- Carries the next limb piece on a robot's servo joint. The same piece is used at hips, knees, ankles and elbows: ten per robot, 4,000 a year.
- Datum: the joint axis and the servo's middle on it.
- At +25.5 mm: the driven disc, 20 mm across, with four M2 threads on a 14 mm circle and a centre screw with a 6.9 mm flange.
- At -25.5 mm: a free-turning plastic disc, 19 mm across, with the same circle for thread-forming screws. It can slide in 0.6 mm for fitting.
- The servo's nose reaches 13.6 mm from the axis. Its lead, about 13 mm along the axis toward the free disc, reaches 17.5 mm.
- Next piece: flat 1.5 mm sheet with four 2.2 mm holes on a 14 mm circle, at 45° to its edges.
- Swing: up to 103° from the nose.
- Torque: 0.85 N m lasting, 1.7 N m for moments.

With 4,000 a year of one shape, a laser blank with two bends is cheap and needs no tool of its own. It is 1.5 mm aluminium, powder-coated white.

The U has its ears' inner faces 51 mm apart, on the two discs; the sliding disc makes room for the coat. Ears and base are 22.5 mm wide. Each ear has four 2.2 mm screw holes round an 8 mm hole that clears the centre screw.

The base's outside is 20.5 mm from the axis. Its inner face, at 19 mm, passes 1.5 mm outside the lead. Along the axis, the nuts stand within 8 mm of the middle, away from the lead's path.

Only one disc drives, so the base is twisted. Across its row of three spare holes, 0.85 N m gives 3 × 850 / (15.9 × 1.5²) = 71 MPa in shear, against about 110 at yield. At 1.7 N m the free ear must share the load, through side force on its pivot, which needs a test.

The part in build123d (millimetres):

```python
"""Joint bracket. The outside of its base lies on z = 0; the joint axis runs along x at z = 20.5, with the servo's middle at x = 0."""

import math
from build123d import *

SHEET = 1.5
BEND_R = SHEET
BEND = 2 * SHEET
M2_CLOSE = 2.2
FORK = 25.5  # from the servo's middle to the faces of horn and idler
SCREW_CIRCLE, CENTRE_HOLE = 14, 8
EAR_W = 22.5
REACH = 20.5
SPARE_HOLES = [(s * 14, y) for s in (1, -1) for y in (-6, 0, 6)]


def sin(a):
    return math.sin(math.radians(a))


def cos(a):
    return math.cos(math.radians(a))


def ring(start=0):
    """The four screws of a horn."""
    return [(SCREW_CIRCLE / 2 * cos(start + a), SCREW_CIRCLE / 2 * sin(start + a)) for a in range(0, 360, 90)]


def holes(d, places):
    """Round holes in the open sketch."""
    with Locations(*places):
        Circle(d / 2, mode=Mode.SUBTRACT)


def edge_at(x, y, outward):
    """The place of a bend on a flat sheet: x along the edge, y outward at that angle."""
    return Plane((x, y, 0), x_dir=(sin(outward), -cos(outward), 0), z_dir=(0, 0, 1))


def fold(edge, length, angle=90, t=SHEET):
    """Adds a bend, centred on edge, to the open part, and gives the plane on which the flange is sketched."""
    hinge = Axis(edge.origin + edge.z_dir * 2 * t, edge.x_dir)
    revolve(Face.make_rect(length, t, Plane(edge.origin + edge.z_dir * t / 2, edge.x_dir, edge.y_dir)), hinge, angle)
    up = edge.z_dir * cos(angle) - edge.y_dir * sin(angle)
    return Plane(hinge.position - up * 2 * t, edge.x_dir, up)


reach = REACH
pattern_x = 0
centre_hole = True
spare = SPARE_HOLES

flat = FORK - BEND_R
with BuildPart() as bracket:
    with BuildSketch():
        Rectangle(2 * flat, EAR_W)
        holes(M2_CLOSE, [(pattern_x + x, y) for x, y in ring(45)] + list(spare))
        if centre_hole:
            holes(CENTRE_HOLE, [(pattern_x, 0)])
    extrude(amount=SHEET)
    for s in (1, -1):
        with BuildSketch(fold(edge_at(s * flat, 0, 90 - 90 * s), EAR_W)):
            Rectangle(EAR_W, reach - BEND, align=(Align.CENTER, Align.MIN))
            with Locations((0, reach - BEND)):
                Circle(EAR_W / 2)
                holes(CENTRE_HOLE, [(0, 0)])
                holes(M2_CLOSE, ring())
        extrude(amount=SHEET)

result = bracket.part
```
